Cooling air enters a mains pump through the open rear end of its motor shroud, where a guard must let it through and keep fingers off a 91 mm fan that turns 10 mm inside the end face (IP20). Taken from the shaft's axis, the shroud's end is a round of 58.5 mm radius with a 58 mm wide deck rising to 65 mm, flanks 56 mm out that run down to 32 mm below the axis and slope in to 45 mm out at 43 mm below, and two skirts from 37 to 45 mm out that end 60 mm below. Four M4 tie rods, which also earth the guard through toothed washers under their nuts, stand at 55 mm radius, 65° above the horizontal and 37° below it on each side; the outside is wiped with 70% ethanol, and the yearly need is 3,000.

A flat plate is enough here, because the shroud's end is flat and the fan stands 10 mm back. It is laser-cut from 2 mm steel, which needs no die for 3,000 a year, and powder-coated against the wiping. Steel also carries the earth from the tie rods, once the toothed washers under their nuts have cut through the powder coat; plain washers would leave the guard insulated.

The outline follows the shroud's end, deck and skirts included, so it covers the sawn edge. Four 4.5 mm holes take the M4 rods.

Air passes through five rings of slots at 16 to 44 mm radius, which reach out to the tips of the fan's blades. The slots are 4 mm wide, far too narrow for a finger. Each quarter opens about 8.5 cm², so 4 × 8.5 = 34 cm² is open.

Bars 3 mm wide remain between the rings. Four spokes about 4 mm wide join them to the rim; without spokes the rings would fall out. Slots and bars are all wider than the sheet is thick, which suits the laser.

The model, in CadQuery:

```python
"""Grille."""

import math
import cadquery as cq

LEFT, RIGHT = -1, 1
SIDES = (LEFT, RIGHT)
TIE_R = 55
TIE_ANGLES = (-37, 65, 115, 217)
TIES = [(TIE_R * math.cos(math.radians(a)), TIE_R * math.sin(math.radians(a))) for a in TIE_ANGLES]
SHROUD_R = 58.5
DECK_W, DECK_Z = 58, 65
FLANK_X = 56
FLANK_Z = -32
SKIRT_X = 45
SKIRT_TOP = -43
SKIRT_Z = -60
SKIRT_T = 8
GRILLE_T, GRILLE_RINGS, GRILLE_SLOT = 2, (16, 23, 30, 37, 44), 4
REAR_FOOT_X = SKIRT_X - SKIRT_T / 2


def shroud_outline():
    feet = (
        cq.Workplane("XY")
        .pushPoints([(side * REAR_FOOT_X, SKIRT_Z + 22 / 2) for side in SIDES])
        .rect(SKIRT_T, 22)
        .extrude(GRILLE_T)
        .edges("|Z and <Y")
        .fillet(0.5)
    )
    deck = (
        cq.Workplane("XY")
        .center(0, DECK_Z / 2)
        .rect(DECK_W, DECK_Z)
        .extrude(GRILLE_T)
        .edges("|Z")
        .fillet(1.5)
    )
    corner = [(SKIRT_X, SKIRT_TOP), (FLANK_X, FLANK_Z), (FLANK_X, 0)]
    flanks = (
        cq.Workplane("XY")
        .polyline(corner + [(-x, z) for x, z in reversed(corner)])
        .close()
        .extrude(GRILLE_T)
    )
    return cq.Workplane("XY").circle(SHROUD_R).extrude(GRILLE_T).union(deck).union(flanks).union(feet)


def polar(r, angle, along=0):
    """Point at a radius and angle, moved along the tangent."""
    return (
        r * math.cos(angle) - along * math.sin(angle),
        r * math.sin(angle) + along * math.cos(angle),
    )


def arc_slot(r, start, end):
    half = GRILLE_SLOT / 2
    middle = (start + end) / 2
    return (
        cq.Workplane("XY")
        .moveTo(*polar(r + half, start))
        .threePointArc(polar(r + half, middle), polar(r + half, end))
        .threePointArc(polar(r, end, half), polar(r - half, end))
        .threePointArc(polar(r - half, middle), polar(r - half, start))
        .threePointArc(polar(r, start, -half), polar(r + half, start))
        .close()
        .extrude(GRILLE_T)
    )


grille = shroud_outline().cut(cq.Workplane("XY").pushPoints(TIES).circle(4.5 / 2).extrude(GRILLE_T))
for r in GRILLE_RINGS:
    spoke = GRILLE_SLOT / r
    for quarter in range(4):
        turn = quarter * math.pi / 2
        grille = grille.cut(arc_slot(r, turn + spoke, turn + math.pi / 2 - spoke))

result = grille
```
